A centrifuge spins 200 ml bottles in open holders that hang from two fixed pins and swing level; design the holder, 1,600 a year. Measure from the pins' common axis, which runs 67 mm from the spin axis at 5,000 rpm. The pins are 17 mm in diameter with R1.6 ends, 60.6 mm apart end to end, and stand out from flanks 73.6 mm apart.

The bottle is 57 mm in diameter, straight for 85 mm, with a foot corner of R8 or more. Its foot must lie at least 59 mm below the axis, and it presses on the floor with 7.7 kN at speed. There is room for 90 mm below the axis and 22 mm above.

A sealing cap needs a rim 70.5 mm outside, 65.5 mm inside, with a 68 x 2 mm undercut and two 20 mm notches. Users lift the holder straight up without tools, and autoclave it at 121 °C.

Its own mass adds to the pull, so the holder is light: 7075-T6, turned from bar and hard anodised, about 210 g. That mass pulls with 5.2 kN, so the mean tension in the 1.35 mm wall is at most 12,900 N / 249 mm² = 52 MPa.

The bore is 57.3 mm, 91 mm deep, with an R8 floor corner that seats the bottle and wipes clean. The floor is 5 mm thick and its inside lies 74 mm below the axis.

A 73 mm collar gives depth for two grooves outside the bore wall. They are open below, so the holder lifts off, and flare to 25 mm to find the pins. Their 17.08 mm half-round ends spread the load. The groove floors are 60.2 mm apart, between pin ends 60.6 mm apart, which leaves 0.4 mm of end play. An R1.5 root clears the pins' R1.6 ends.

The model, in FreeCAD:

```python
"""Bucket."""

import math

import FreeCAD as App
import Part
from FreeCAD import Vector

EDGE = 0.5
BOTTLE_D = 57
BORE_D, BODY_D, COLLAR_D, LIP_D, LIP_BORE_D = BOTTLE_D + 0.3, 60, 73, 70.5, 65.5
LIP_Z, RIM_Z, COLLAR_TOP, COLLAR_BOTTOM, BASE_Z = 20.5, 17, 11.5, -13, -79
BASE_R, COLLAR_R, STEP_H, NOTCH_W = 3, 2, 2, 20
BAYONET_D, BAYONET_H = 68, 2  # a cap's two lugs enter by the notches and turn under the lip
FLOOR_T, FLOOR_R = 5, 8
GROOVE_PLAY, GROOVE_FLOOR, GROOVE_R = 0.08, BODY_D / 2 + 0.1, 1.5  # the round end is a running fit on the pin, with room for its coat and a rounded root
MOUTH_W, FLARE_Z = 25, -3  # the flared mouth finds the pin
JOURNAL_D = 17
GROOVE_W = JOURNAL_D + GROOVE_PLAY


def profile(points, fillets, chamfers):
    """A face in the XZ plane through these points, with some corners rounded or chamfered."""
    vertices = [Vector(x, 0, z) for x, z in points]
    corners = []
    for i, point in enumerate(points):
        p = vertices[i]
        u = (vertices[i - 1] - p).normalize()
        v = (vertices[(i + 1) % len(vertices)] - p).normalize()
        if point in fillets:
            r, half = fillets[point], u.getAngle(v) / 2
            reach = r / math.tan(half)
            middle = p + (u + v).normalize() * (r / math.sin(half) - r)
            corners.append([p + u * reach, middle, p + v * reach])
        elif point in chamfers:
            corners.append([p + u * EDGE, p + v * EDGE])
        else:
            corners.append([p])
    edges = []
    for i, corner in enumerate(corners):
        edges.append(Part.LineSegment(corners[i - 1][-1], corner[0]).toShape())
        if len(corner) == 3:
            edges.append(Part.Arc(*corner).toShape())
        elif len(corner) == 2:
            edges.append(Part.LineSegment(*corner).toShape())
    return Part.Face(Part.Wire(edges))


def bucket_section():
    """Half section of the turned cup, as (radius, height)."""
    bore, body, collar, lip, lip_bore = (d / 2 for d in (BORE_D, BODY_D, COLLAR_D, LIP_D, LIP_BORE_D))
    floor, step = BASE_Z + FLOOR_T, (lip, COLLAR_TOP + STEP_H)
    points = [(0, BASE_Z), (body, BASE_Z), (body, COLLAR_BOTTOM), (collar, COLLAR_BOTTOM), (collar, COLLAR_TOP), step,
              (lip, LIP_Z), (lip_bore, LIP_Z), (lip_bore, RIM_Z), (bore, RIM_Z), (bore, floor), (0, floor)]
    fillets = {(body, BASE_Z): BASE_R, (bore, floor): FLOOR_R, (body, COLLAR_BOTTOM): COLLAR_R, step: COLLAR_R}
    chamfers = [(collar, COLLAR_BOTTOM), (lip, LIP_Z), (lip_bore, LIP_Z), (bore, RIM_Z)]
    return profile(points, fillets, chamfers)


def groove_side():
    """One side of a groove as (across, height), from its round end down to beyond its mouth."""
    half, out = GROOVE_W / 2, 2 * COLLAR_BOTTOM - FLARE_Z
    return [(half, 0), (half, FLARE_Z), (MOUTH_W - half, out)]


section, side = bucket_section(), groove_side()

right = [Vector(x, -GROOVE_FLOOR, z) for x, z in side]
left = [Vector(-x, -GROOVE_FLOOR, z) for x, z in side]
sides = Part.makePolygon(left + right[::-1])
round_end = Part.Arc(right[0], Vector(0, -GROOVE_FLOOR, GROOVE_W / 2), left[0]).toShape()
groove = Part.Face(Part.Wire(sides.Edges + [round_end])).extrude(Vector(0, -COLLAR_D / 2, 0))
root = [e for e in groove.Edges
        if abs(e.CenterOfMass.y + GROOVE_FLOOR) < 0.01 and e.CenterOfMass.z > side[-1][1] + 0.01]
groove = groove.makeFillet(GROOVE_R, root)

bucket = section.revolve(Vector(0, 0, 0), Vector(0, 0, 1), 360)
# a bayonet for a cap: an undercut inside the lip, and two notches through it
bucket = bucket.cut(Part.makeCylinder(BAYONET_D / 2, BAYONET_H, Vector(0, 0, RIM_Z)))
bucket = bucket.cut(Part.makeBox(COLLAR_D, NOTCH_W, LIP_Z - RIM_Z, Vector(-COLLAR_D / 2, -NOTCH_W / 2, RIM_Z)))
# two grooves, open below, whose round ends hang on the pins
for angle in (0, 180):
    bucket = bucket.cut(groove.rotated(Vector(0, 0, 0), Vector(0, 0, 1), angle))

result = bucket.removeSplitter()
Part.show(result)
```
